- Joins the glass inner door of an incubator to its hinge pin. The door hangs on two, 380 mm apart.
- Datum: the vertical hinge axis, door shut.
- The glass's front face is 12 mm behind the axis. It has two 7 mm holes for M4 bolts, one above the other, 20 mm apart and 50 mm to the side of the axis. A silicone pad, 24 mm wide, 36 mm high and 1 mm thick, lies round them.
- The pin is 4 mm thick. It is held by a fixed bracket with 45.6 mm between its lugs and a 0.8 mm washer on the lower one.
- Screw heads on the bracket come within 23 mm behind the axis. The door swings 180°.
- Loads on one piece: up to 69 N of weight, 62 N along the glass, and 45 N across it from gas pressure.
- Moist air, ethanol, and up to 180 °C at the glass for 2 h.
- Quantity: 3,000 a year.

The piece reaches from the glass to a pin that stands 12 mm in front of it. A flat plate with two lugs folded up at one end does this in a single blank of 2 mm 304, laser cut and bent, then tumbled and passivated. It stands the heat at the glass without a coating.

The lugs measure 44 mm over their outer faces. With the washer this leaves 0.8 mm of play in the bracket. Their holes are 4.25 mm for the 4 mm pin. The plate is 36 mm high, so it ends where the bends begin and the lugs fold without tearing it.

Gas pressure bends the plate most. The pin holds back 45 N, 38 mm from the pad's edge, which gives 45 x 38 / (36 x 2² / 6) = 71 MPa. On the upper piece the 62 N along the glass pull 10 mm behind the pin and bend the plate the same way, which adds 62 x 10 / (36 x 2² / 6) = 26 MPa and makes 97. 304 yields at about 210 when cold and about 140 at 180 °C. The weight on the lower lug gives 69 x 10 / (16 x 2² / 6) = 65 MPa at its root.

Two 4.5 mm holes take the bolts through the glass. The plate runs 12 mm past them, as far as the pad.

CAD program (build123d, mm):

```python
"""Glass leaf, door shut. The hinge axis runs along y at x = 0, z = 28; y points up, z to the user. Names in _Y hold -z."""

from build123d import *

GLASS = 5
GLASS_Y = -11
PAD = 1
GLASS_FRONT = GLASS_Y - GLASS
PIVOT_X = 344
PIVOT_Y = -28
PIVOT_D = 4
STRAP = 2
STRAP_W = 44
LUG_W = 16
CLAMP_X = 294
CLAMP_PITCH = 20
CLAMP_HOLE = 4.5
CUT = Mode.SUBTRACT


def drill(places, d, reach=5):
    with Locations(*places):
        Cylinder(d / 2, 2 * reach, mode=CUT)


def bent(t, corners):
    """The section of a sheet t thick that lies to the left of these square corners; inside radius t."""
    right = [Vector(c) for c in corners]
    steps = [Vector(0, 0, t).cross((b - a).normalized()) for a, b in zip(right, right[1:])]
    left = [p + a + b for p, a, b in zip(right, [Vector(), *steps], [*steps, Vector()])]
    with BuildSketch(mode=Mode.PRIVATE) as section:
        with BuildLine():
            Polyline(*right, *left[::-1], close=True)
        make_face()
        for k, (a, b) in enumerate(zip(steps, steps[1:]), 1):
            inside, outside = (left[k], right[k]) if a.cross(b).Z > 0 else (right[k], left[k])
            for corner, radius in ((inside, t), (outside, 2 * t)):
                fillet(section.vertices().sort_by_distance(corner)[0], radius)
    return section.sketch


def channel(width, deep, t, lip=0):
    """A U that opens to +y, with lips that turn in, or out if negative."""
    half = [(width / 2, 0), (width / 2, deep)] + [(width / 2 - lip, deep)] * bool(lip)
    return bent(t, [(-x, y) for x, y in half[::-1]] + half)


def clevis(width, foot, t):
    """A U of strap that stands on z = foot, with the pivot's holes in its lugs."""
    with BuildPart(mode=Mode.PRIVATE) as part:
        extrude(Pos(0, 0, foot) * (Plane.YZ * channel(width, LUG_W / 2 - PIVOT_Y - foot, t)), LUG_W / 2, both=True)
        fillet(part.edges().filter_by(Axis.Y).group_by(Axis.Z)[-1], LUG_W / 2 - 2)
        drill([Pos(0, 0, -PIVOT_Y) * Rot(90, 0, 0)], PIVOT_D + 0.25, width)
    return part.part


with BuildPart() as part:
    add(clevis(STRAP_W, PAD - GLASS_FRONT, STRAP))
    with BuildSketch(Plane.XY.offset(PAD - GLASS_FRONT)) as plate:
        Rectangle(PIVOT_X - CLAMP_X + 12, STRAP_W - 4 * STRAP, align=(Align.MAX, Align.CENTER))
        fillet(plate.vertices().group_by(Axis.X)[0], 4)
        with Locations((CLAMP_X - PIVOT_X, 0)), GridLocations(0, CLAMP_PITCH, 1, 2):
            Circle(CLAMP_HOLE / 2, mode=CUT)
    extrude(amount=STRAP)

result = part.part
```
